We need a nose housing for a crop-spraying drone, 200 a year. It holds a camera, two lamps and an obstacle radar, and gets sprayed and rinsed.

Take the lens axis and the flat nose cover's face as datums. The cover reaches from 12 to 62 mm below the axis. Above it, the canopy starts flush and slopes back. Leads enter the cover through a 22 x 16 opening centred 34 below the axis. Two 2.9 mm tapping screws come through the cover at ±18, 56 below.

- Camera: round case, 12 mm across, 14 long.
- Lamps: 14 mm across, 14 long, at ±36, level with the lens.
- Radar: 66 x 66 x 14, 85 g, centred 65 below the axis, looking forward. Two M3 threads in its back at ±15, 78 below; its 9 x 7 plug enters the back 39 below.

Nothing limits the housing forward.

One hollow piece can hold all four units and hide their leads, but its inside is wider than any of its openings, so no slide could be drawn out of it in a mould. At 200 a year I print it in PA12 powder.

The head is 102 wide and puts camera and lamps 36 mm ahead of the cover. The bores are 0.2 mm over the cases, which are glued in. A bezel stands 3 mm proud round each lamp, with a drip lip along its lower edge.

A neck, 46 wide and 12 deep, runs down the cover to 86 below the axis. It takes the tapping screws in 2.3 mm pilot holes, and the radar's screws pass right through it. Its duct, 22 wide, leads from the head to the cover's opening. The radar's plug goes through a 12 x 9 window in the neck's front, which the radar then covers. Two ribs brace head and neck just above the radar. They end 31 below the axis, 1 mm above its top: ribs down to 32 would leave a printed part no gap, and the radar's screw holes give only 0.2 mm each way. The top rear edge is bevelled, so that the groove in front of the canopy opens upward and can be rinsed.

Two joints need a seal: the neck's back round the cover's opening, and the radar round its window. Left bare, both would let spray creep through to the leads and into the body. Each gets an unbroken 2 mm bead of neutral silicone as it is screwed together, of the alkoxy kind, which is safe on the radar's polycarbonate case. The bead at the cover encloses the duct's whole mouth, 20 to 46 below the axis, and both tapping screws, as their holes in the cover also lead into the body. The radar's bead runs close round the window, as only 2.5 mm of the radar's back lies above it. To change the radar, one cuts its bead and lays a new one.

The part in CadQuery (millimetres):

```python
"""Camera housing. Its back on y = 0, the lens axis on z = 0; a bezel with a drip lip stands round each lamp. The hollow neck takes the leads down and carries the radar."""

import cadquery as cq

GLUE = 0.1                        # play of a bonded seat
COVER_WALL = 2
PILOT = 2.3
CAMERA_Z = 534
LAMP_X = 36
LAMP_D = 14
LENS_D = 12
EYE_L = 14
CAMERA_FRONT, CAMERA_NECK, CAMERA_SCREWS = 36, (46, 12), [(x, -56) for x in (-18, 18)]
BEZEL, BEZEL_PROUD, BEZEL_LIP = [(24.5, -19), (46, -19), (51, 8), (41, 18), (22, 8)], 3, (2, 1.5)
NOSE_RADAR = (66, 14, 66)
NOSE_RADAR_Z = 469
NOSE_RADAR_SCREWS = [(x, -78) for x in (-15, 15)]
RADAR_LEAD_Z = -39                # from the lens axis
RIB_GAP = 1                       # between the ribs and the radar's top
SIGNAL_PLUG = (4, 9, 7)
CLEAR = {3: 3.4, 4: 4.5, 5: 5.5, 6: 6.6}


def block(xs, ys, zs):
    size = [abs(b - a) for a, b in (xs, ys, zs)]
    return cq.Workplane("XY").box(*size).translate((sum(xs) / 2, sum(ys) / 2, sum(zs) / 2))


def upright(y):
    """A workplane across the lens axis; it extrudes to the front."""
    return cq.Workplane("XZ", origin=(0, y, 0))


(w, t), front = CAMERA_NECK, CAMERA_FRONT - BEZEL_PROUD
face = [(-46, -19), (46, -19), (51, 9), (42, 21), (-42, 21), (-51, 9)]
profile = [(0, -19), (0, 12), (-10, 21), (4 - front, 21), (-front, 4), (-front, -19)]

body = upright(0).polyline(face).close().extrude(front)
body = body.intersect(cq.Workplane("YZ").polyline(profile).close().extrude(60, both=True))

for side in (1, -1):
    body = body.union(upright(-CAMERA_FRONT).polyline([(side * x, z) for x, z in BEZEL]).close().extrude(-10))
    (x0, z), (x1, _) = BEZEL[:2]
    body = body.union(block((side * x0, side * x1), (-CAMERA_FRONT - BEZEL_LIP[0], -front), (z, z + BEZEL_LIP[1])))
    body = body.union(block((side * (w / 2 - 4), side * w / 2), (-2 * t, -t), (NOSE_RADAR_Z + NOSE_RADAR[2] / 2 + RIB_GAP - CAMERA_Z, -19)))

plug_hole = (
    upright(-t)
    .center(0, RADAR_LEAD_Z)
    .rect(SIGNAL_PLUG[1] + 3, SIGNAL_PLUG[2] + 2)
    .extrude(-COVER_WALL)
    .edges("|Y")
    .fillet(1.5)
)

result = (
    body
    .union(block((-w / 2, w / 2), (-t, 0), (-86, -19)))
    .cut(block((-43, 43), (-CAMERA_FRONT + 10, -COVER_WALL), (-16, 10)))
    .cut(block((-11, 11), (-t + COVER_WALL, -COVER_WALL), (-46, -16)))
    .cut(block((-11, 11), (-t + COVER_WALL, 0), (-46, -20)))  # the duct's mouth; a bead of silicone encloses it and the tapping screws
    .cut(plug_hole)  # passes the radar's plug, and the radar covers it, on a bead of silicone
    .union(upright(-CAMERA_FRONT).circle((LENS_D + 4) / 2).extrude(-8))
    .cut(upright(-CAMERA_FRONT).circle(LENS_D / 2 + GLUE).extrude(-10))
    .cut(upright(-CAMERA_FRONT).pushPoints([(LAMP_X, 0), (-LAMP_X, 0)]).circle(LAMP_D / 2 + GLUE).extrude(-(EYE_L + 1)))
    .cut(upright(0).pushPoints(CAMERA_SCREWS).circle(PILOT / 2).extrude(10))
    .cut(upright(0).pushPoints(NOSE_RADAR_SCREWS).circle(CLEAR[3] / 2).extrude(t))
)
```
